- In a vacuum drying oven, this divides the hot chamber's space from the control column and carries the electrics.
- In mm: x from the cabinet's left side, y from the column's face, z from the underside.
- Hot face at x 672.8. Neighbours' inner faces: y 1.2 and 488.8; z 2 and 653.8.
- The chamber slides in from behind; its pipe stubs pass at x 670.
- Pipe threads, 16.7 mm, cross at y 356, z 300, 369, 524; heat moves them up to 2.0 up and 1.2 back.
- Controls plate, 10 mm from the hot face: M4, y 82 and 248, z 50 and 546.
- Lamp driver: M3, y 45, z 183.5 and 272.5.
- Wires in 20 mm grommets: y 465, z 168 and 438; y 50, z 43.
- Sensors enter at y 190.2: thermostat z 99.5, 20 mm grommet; probe z 568.5, 12 mm grommet.
- Yearly need: 500.

Pipe stubs sweep past this wall at a distance of 2.8 mm as the chamber goes in, so its hot face has to be flat. I therefore make it a shallow pan whose four 15 mm flanges all point into the control column. They meet base, top, front and back for welding, and they stiffen a sheet of 488 × 652 mm that carries the electrics.

It is 1.2 mm steel DC01, laser-cut with all its holes, folded, and powder-coated with the welded cabinet.

The three pipe holes are 30 mm. Round a 16.7 mm thread that leaves 6.7 mm, so pipes that move 2.0 mm with the heat do not touch the sheet. Wires and the thermostat's bulb cross in 20 mm holes and the probe in a 12 mm one, each sized for its grommet. Four 7.1 mm holes take pressed-in standoffs for the controls plate, and two of 4.2 mm take nuts for the lamp driver, so no loose nut has to be held from the hot side.

The part in build123d (millimetres):

```python
"""Partition. Between the hot side and the control column; x runs to the back and y up from its middle.

The heights in the constants count from the floor, 82 below the cabinet's underside.
"""

import math
from build123d import *

CAB_H = 655
BASE_Z = 82
FRONT_Y, BACK_Y = -102, 490
TOP_Z = BASE_Z + CAB_H
MID_Z = 416
SKIN = 1.2
BASE_T = 2
RETURN_W = 15
PARTITION_Z = (BASE_Z + BASE_T + TOP_Z - SKIN) / 2
PANEL_Y = BACK_Y / 2
CHAMBER = 457
WALL = 3
AIR_GAP = 15
OUTER = CHAMBER / 2 + WALL
MOUTH_Y = FRONT_Y + SKIN + AIR_GAP
POCKET_D = 6
POCKET_Y = 276
VALVE_Z = (451, 337)  # vacuum, vent
STUB_Y = 356
TOP_STUB_Z = 606
VENT_RISE = 45
STUBS = [(STUB_Y, z) for z in (VALVE_Z[0], VALVE_Z[1] + VENT_RISE, TOP_STUB_Z)]  # behind the last heater
PROBE_AT, BULB_AT = [(MOUTH_Y + POCKET_Y, MID_Z + s * (OUTER + POCKET_D / 2)) for s in (1, -1)]  # on the roof, and under the floor
PLATE_Y = 165
PLATE_Z = 380
PLATE_SCREWS = (166, 496)
DRIVER_AT = (45, 310)
DRIVER_SCREWS = 89
WIRE_HOLES = [(465, 250), (465, 520), (50, 125)]  # heater leads and light wires through the partition
SMALL_HOLE = 12
CLINCH_HOLE = {3: 4.2, 4: 5.4, 6: 8.7}
Z = Vector(0, 0, 1)
UP = (Align.CENTER, Align.CENTER, Align.MIN)


def outline(*corners):
    """A face through corners (x, y) or (x, y, radius)."""
    with BuildSketch() as shape:
        Polygon(*[c[:2] for c in corners], align=None)
        for x, y, radius in (c for c in corners if len(c) > 2):
            fillet(shape.vertices().sort_by_distance((x, y, 0))[0], radius)
    return shape.sketch


def folded(thickness, *points):
    """Section of bent sheet. The points follow one face; the metal lies to their left."""
    points = [Vector(p) for p in points]
    lefts = [Z.cross((b - a).normalized()) for a, b in zip(points, points[1:])]
    near, far = [], []
    for point, before, after in zip(points, [lefts[0], *lefts], [*lefts, lefts[-1]]):
        other = point + (before + after) * (thickness / (1 + before.dot(after)))
        turn = before.cross(after).Z
        radii = ((), ()) if abs(turn) < 1e-6 else ((2 * thickness,), (thickness,))[:: 1 if turn > 0 else -1]
        near.append((point.X, point.Y, *radii[0]))
        far.append((other.X, other.Y, *radii[1]))
    return outline(*near, *far[::-1])


def run(start, end, section):
    """Extrudes a section along a level edge; the section's x points to the left of the edge, its y up."""
    way = Vector(end) - Vector(start)
    extrude(Plane(start, x_dir=Z.cross(way), z_dir=way) * section, amount=way.length, dir=way.normalized())


def bores(diameter, points, span, plane=Plane.XY, mode=Mode.SUBTRACT):
    """Round holes, or bosses, at points of a plane, between two heights over it."""
    with Locations(*[plane.location * Pos(u, v, min(span)) for u, v in points]):
        Cylinder(diameter / 2, abs(span[1] - span[0]), align=UP, mode=mode)


def slab(width, height, radius, span, points=((0, 0),), plane=Plane.XY, mode=Mode.ADD, taper=0):
    """Rectangles with round corners at points of a plane, from the first height over it to the second."""
    with BuildSketch(plane.offset(span[0])) as shape:
        with Locations(*points):
            RectangleRounded(width, height, radius) if radius else Rectangle(width, height)
    extrude(shape.sketch, amount=abs(span[1] - span[0]), dir=plane.z_dir * math.copysign(1, span[1] - span[0]), taper=taper, mode=mode)


def grid(width, height, centre=(0, 0)):
    """The four corners of a rectangle."""
    return [(centre[0] + a * width / 2, centre[1] + b * height / 2) for b in (-1, 1) for a in (-1, 1)]


def pan(width, height, thickness, rim):
    """Sheet on z = 0 with a flange folded up on each side."""
    x, y, bend = width / 2, height / 2, 2 * thickness
    slab(width - 2 * bend, height - 2 * bend, 0, (0, thickness))
    section = folded(thickness, (0, rim), (0, 0), (bend + 1, 0))
    for start, end in (((bend - x, -y), (x - bend, -y)), ((x, bend - y), (x, y - bend)), ((x - bend, y), (bend - x, y)), ((-x, y - bend), (-x, bend - y))):
        run(start, end, section)


PLATE_HOLES = grid(*PLATE_SCREWS, (PLATE_Y, PLATE_Z))
DRIVER_HOLES = [(DRIVER_AT[0], DRIVER_AT[1] + s * DRIVER_SCREWS / 2) for s in (-1, 1)]

here = Plane.XY.shift_origin((-PANEL_Y, -PARTITION_Z, 0))
with BuildPart() as part:
    pan(BACK_Y - 2 * SKIN, CAB_H - BASE_T - SKIN, SKIN, RETURN_W)
    bores(30, STUBS, (0, SKIN), here)
    bores(20, WIRE_HOLES + [BULB_AT], (0, SKIN), here)
    bores(SMALL_HOLE, [PROBE_AT], (0, SKIN), here)
    bores(7.1, PLATE_HOLES, (0, SKIN), here)
    bores(CLINCH_HOLE[3], DRIVER_HOLES, (0, SKIN), here)

result = part.part
```
